Two of these upright frames, left and right, form the backbone of a 480 kg rover, so four are made a year. From the middle of the bottom edge, two wheel drives sit at ±640 mm along and 143 up; each has a 145.9 mm centring collar, twelve M6 × 25 screws on a 170 mm circle that reach 11 mm into the frame, and an 8 mm anti-rotation pin 85 above its axis. Crosswise plates 12 thick meet the inner face at ±540 and ±765, beams 25 high at ±280 along the bottom, and a 20 mm bar, 378 to 398 up, carries the deck. The end plates stand at ±902, a floor plate lies underneath, and outer blankets are held at ±1,010, 425 up. One wheel can bring 2.35 kN, a bending moment of 506 N m and 400 N m of torque; at launch each beam's end brings 7.1 kN.

A wheel twists the plate with up to 506 N m, so thickness and nearby support matter most. I use 12 mm 6061-T6 plate. It holds the full 11 mm of the drives' screws, and the crosswise plates stand 100 and 125 mm either side of each axle to take the twist.

The outline and windows are laser cut, which suits four a year. The two drive bores are finished on a router to 146 mm, because the collar has only 0.1 mm of play. Other holes are drilled in a jig.

Between the drives, triangular windows leave a truss with 30 mm diagonals. The bottom rail is 40 high for the beams' screws, and the top one 77 for the deck bar's. Solid strips remain wherever a crosswise plate is screwed on. Narrow noses run out to ±1,010 at the top only, for the blankets. The hole pattern lets one piece, turned round, serve both sides.

The part in CadQuery (millimetres):

```python
"""Side frame. x runs along the rover from its middle, y up from the ground, which lies 322 below the bottom edge, and z from the inner face outward."""

import math
import cadquery as cq

WHEEL_R = 465
HALF_BASE = 640
SLIP = 0.1
DRIVE_PCD = 170
DOWEL_D = 8
DOWEL_HOLE = 8.3
FRAME_BORE = 146
PLATE, END_Y, END_T = 12, 902, 8
FLOOR_Z, BELLY_T, SIDE_TOP, NOSE_Y = 322, 4, 765, 1010
INNER_Y = 540
OUTER_Y = 765
BEAM_Y = 280
BEAM_H = 25
LEDGE = 20
INNER_PINS, OUTER_PINS, BEAM_PINS, SMALL_DOWEL_D = (367, 662), (400, 505), (FLOOR_Z + BEAM_H / 2,), 6  # heights of the dowels in the side frames
LEDGE_PIN_Y = 483  # one dowel to a deck bar
DECK_Z = 720
BOTH = (1, -1)
SCREW_D, PITCH, CLEARANCE = 6, 1, 6.6


def grid(xs, ys):
    return [(x, y) for x in xs for y in ys]


def pm(*values):
    return [s * v for v in values for s in BOTH]


MOUNT_SCREWS = [
    (x + DRIVE_PCD / 2 * math.cos(math.radians(15 + 30 * k)), WHEEL_R + DRIVE_PCD / 2 * math.sin(math.radians(15 + 30 * k)))
    for x in pm(HALF_BASE)
    for k in range(12)
]
INNER_SCREWS = grid(pm(INNER_Y), (345, 390, 560, 630, 695))
OUTER_SCREWS = grid(pm(OUTER_Y), (350, 450, 555))
BEAM_SCREWS = grid(pm(BEAM_Y - 13, BEAM_Y + 13), [FLOOR_Z + BEAM_H / 2])
LEDGE_SCREWS = grid([0, *pm(240, 452, 516)], [DECK_Z - LEDGE / 2])
LEDGE_PINS = [(-LEDGE_PIN_Y, DECK_Z - LEDGE / 2)]
END_SCREWS = [(z, PLATE / 2) for z in (350, 480, 605)]
BELLY_SCREWS = [(x, PLATE / 2) for x in pm(140, 420, 640, 840)]


def mirrored(corners):
    return [(-x, y) for x, y in reversed(corners)]


def window(corners, radius):
    """A cutter through the plate with rounded corners."""
    return cq.Workplane("XY").polyline(corners).close().extrude(PLATE).edges("|Z").fillet(radius)


def tap(face, points, grip):
    """Threads two pitches past the screws' tips, and the tap drill three more."""
    return (
        face.pushPoints(points).circle(SCREW_D / 2).extrude(-(grip + 2 * PITCH))
        .pushPoints(points).circle((SCREW_D - PITCH) / 2).extrude(-(grip + 5 * PITCH))
    )


def bore(body, points, diameter):
    """Holes along z, right through."""
    return body.pushPoints(points).circle(diameter / 2).cutThruAll()


def truss(x0, x1, low, high, bays, bar):
    """The triangular windows of a Warren truss between x0 and x1, with half windows at the ends; the first diagonal falls from x0."""
    step = (x1 - x0) / bays
    side, tip = bar / 2 * math.hypot(step, high - low) / (high - low), bar / 2 * math.hypot(step, high - low) / step
    windows = []
    for k in range(bays + 1):
        x, (base, apex) = x0 + k * step, (high, low + tip) if k % 2 else (low, high - tip)
        windows.append([(x - (step - side) * (k > 0), base), (x + (step - side) * (k < bays), base), (x, apex)])
    return windows


nose = [(END_Y, FLOOR_Z), (END_Y, 630), (925, 630), (NOSE_Y - 14, 728), (NOSE_Y, 728), (NOSE_Y, SIDE_TOP)]
bays = [[(786, 350), (878, 350), (878, 612), (786, 612)], [(930, 672), (974, 733), (974, 744), (930, 744)], [(886, 738), (866, 640), (800, 640)],
        [(850, 738), (764, 640), (700, 640), (700, 738)], [(565, 585), (680, 585), (680, 690), (565, 690)]]

frame = (
    cq.Workplane("XY")
    .polyline(nose + mirrored(nose)).close()
    .extrude(PLATE)
    .edges("|Z").filter(lambda e: END_Y + 5 < abs(e.Center().x) < NOSE_Y - 5).fillet(6)
    .edges("|Z and (<X or >X)").fillet(3)
)
for bay in bays:
    frame = frame.cut(window(bay, 6)).cut(window(mirrored(bay), 6))
for corners in truss(-515, 515, 362, 688, 4, 30):
    frame = frame.cut(window(corners, 8))

frame = bore(frame, [(x, WHEEL_R) for x in pm(HALF_BASE)], FRAME_BORE)
frame = bore(frame, [(x, WHEEL_R + DRIVE_PCD / 2) for x in pm(HALF_BASE)], DOWEL_HOLE)
frame = bore(frame, MOUNT_SCREWS, SCREW_D)
frame = bore(frame, INNER_SCREWS + OUTER_SCREWS + BEAM_SCREWS + LEDGE_SCREWS, CLEARANCE)
frame = bore(frame, grid(pm(INNER_Y), INNER_PINS) + grid(pm(OUTER_Y), OUTER_PINS), SMALL_DOWEL_D + SLIP)
frame = bore(frame, grid(pm(BEAM_Y), BEAM_PINS) + LEDGE_PINS, DOWEL_D + SLIP)

end_taps = tap(cq.Workplane("YZ", origin=(END_Y, 0, 0)), END_SCREWS, 20 - END_T)
belly_taps = tap(cq.Workplane("XZ", origin=(0, FLOOR_Z, 0)), BELLY_SCREWS, 16 - BELLY_T)
frame = frame.cut(end_taps).cut(end_taps.mirror("YZ")).cut(belly_taps)

result = frame
```
